At the right end of a server's front cover, two spring-loaded pins snap into a chassis handle when the cover is pushed home, and a slider withdraws them by 5 mm. Measured along the axis from the slider's seat, the pin is held in a 3.48 mm bore 8 mm deep; a lip 2.1 mm behind the axis projects 1 mm from the seat; the cover's end wall spans 1.25 to 3.25 with a 3.9 mm hole, and its inner face stops the pin. The handle's face, with a 4 mm hole, lies at 3.6 to 5.0, and its edge arrives from behind. The pin must enter by 2 mm even when pushed back 0.4, vanish inside the wall when withdrawn, and bear 50 N of forward pull; 40,000 a year.

The handle's edge has to drive the pin inward, so the pin's back needs a ramp while its front stays straight to hold the pull.

The ramp lies at 41° to the axis and starts 3.6 mm from the seat, where the closest handle can lie. It runs 3.8 mm to a blunt tip 0.2 mm thick. The tip, at 7.4 mm, enters the farthest handle by 2.4 mm, or 2.0 mm when pushed back. Withdrawn, it lies 0.8 mm inside the wall's outer face. At the mouth of the farthest handle's hole about 5.4 mm² of section is left when the pin is pushed back, so 50 N shears it at only 9 MPa.

The collar, 5.5 x 1.2 mm, seats on the slider and stops at the end wall. Its flat, 2 mm off the axis, rests on the lip and keeps the ramp facing back.

C10C steel is cold headed and knurled, the flat trimmed and the ramp milled; nickel plating follows.

CAD program (FreeCAD, mm):

```python
"""Latch pin."""

import FreeCAD as App
import Part
from FreeCAD import Vector
from math import radians, tan

LENGTH = 431.6
WALL = 2
DRAFT = 1.5
PIN_D = 3.5
PIN_OUT = 3.8
PIN_Z = 14
COLLAR_D = 5.5
COLLAR_T = 1.2
COLLAR_FLAT = 2
KNURL_L = 8
RAMP_L, RAMP_ANGLE = PIN_OUT, 41  # lead-in on the back of each latch pin, from where the closest handle can lie to a blunt tip
TIP_X = LENGTH / 2 + PIN_OUT
END_X = LENGTH / 2 - PIN_Z * tan(radians(DRAFT))  # the end wall's outside, at the pins
STOP_X = END_X - WALL - 0.05  # a latch pin's collar at rest
SLIDER_X1 = STOP_X - COLLAR_T


def lean(depth, angle):
    """How far a drafted wall moves over that depth."""
    return depth * tan(radians(angle))


def pin_profile(nose):
    """Radius and height from the collar's seat: knurled shank, collar, then the nose."""
    r, big = PIN_D / 2, COLLAR_D / 2
    return [(0, -KNURL_L), (r - 0.2, -KNURL_L), (r, 0.5 - KNURL_L), (r, 0), (big - 0.2, 0), (big, 0.2),
            (big, COLLAR_T - 0.2), (big - 0.2, COLLAR_T), (r, COLLAR_T), *nose, (0, nose[-1][1])]


LATCH_PIN = pin_profile([(PIN_D / 2, TIP_X - SLIDER_X1)])


def xz_face(profile, y=0):
    points = [Vector(x, y, z) for x, z in profile]
    return Part.Face(Part.makePolygon(points + points[:1]))


def turned(profile):
    return xz_face(profile).revolve(Vector(0, 0, 0), Vector(0, 0, 1), 360)


# The flat of its collar lies on a lip of the slider, so that the ramp faces the back
flat = Part.makeBox(COLLAR_D, 2 * COLLAR_D, 2 * COLLAR_D, Vector(COLLAR_FLAT, -COLLAR_D, -COLLAR_D))

# The wedge that cuts the ramp runs 1 mm past it at both ends, along the axis
tip = TIP_X - SLIDER_X1
ramp_x = PIN_D / 2 + lean(1, RAMP_ANGLE)
ramp = xz_face([
    (ramp_x, tip - RAMP_L - 1),
    (ramp_x, tip + 1),
    (PIN_D / 2 - lean(RAMP_L + 1, RAMP_ANGLE), tip + 1),
], -COLLAR_D).extrude(Vector(0, 2 * COLLAR_D, 0))

pin = turned(LATCH_PIN).cut(flat).cut(ramp)

result = pin
Part.show(result)
```
